Design a chain wheel for the top of a telescopic mast's middle stage. A leaf chain comes up on one side, goes half round and runs down on the other, and so lifts the next stage.

The two runs are 120 mm apart between their centre lines. The chain is 8 mm wide over its plates, and these are 10 mm deep. The wheel turns on one 6204 bearing (20 × 47 × 14), which must sit in its middle plane. In front, a plate of the next stage passes 70 mm from the axis.

If one chain has to carry everything it pulls with 650 N, so the wheel carries 1,300 N. It turns slowly, less than two turns each way. Quantity: 60 a year.

Leaf chain has no rollers and runs on its plate edges, so the wheel needs a plain flat floor between two rims. With plates 10 mm deep and runs 120 mm apart, the floor is 110 mm in diameter.

The plates slide slightly on it under load, hence C45 steel rather than aluminium. It is turned from a sawn disc in two chuckings and blackened.

The groove is 12 mm wide, 2 mm more than the chain on each side. Rims 3 mm thick stand 8 mm above the floor. Their 63 mm radius leaves 7 mm to the passing plate.

The bearing is pressed into a 46.98 mm bore, 16 mm deep in the 18 mm width, against a shoulder with a 41 mm opening. That centres it under the chain. Eight 20 mm holes lighten the web and leave at least 5 mm of steel to bore and floor.

The model, in CadQuery:

```python
"""Sheave."""

import cadquery as cq

LEAD_IN = 0.5
PRESS = 0.02
BIG_BEARING = (20, 47, 14)
SHEAVE_D = 120
LEAF_D = 10

floor, rim, half = (SHEAVE_D - LEAF_D) / 2, SHEAVE_D / 2 + 3, 9

result = (
    cq.Workplane("XZ")
    .polyline([(0, -half), (rim, -half), (rim, -6), (floor, -6), (floor, 6), (rim, 6), (rim, half), (0, half)])
    .close()
    .revolve(360, (0, 0, 0), (0, 1, 0))
    # A stepped bore, with a lead-in at its mouth.
    .faces(">Z")
    .workplane(origin=(0, 0, 0))
    .cboreHole(41, BIG_BEARING[1] - PRESS, half + BIG_BEARING[2] / 2)
    .faces(">Z")
    .edges(cq.selectors.RadiusNthSelector(0))
    .chamfer(LEAD_IN)
    .faces(">Z")
    .workplane(origin=(0, 0, 0))
    .polarArray(78 / 2, 0, 360, 8)
    .hole(20)
)
```
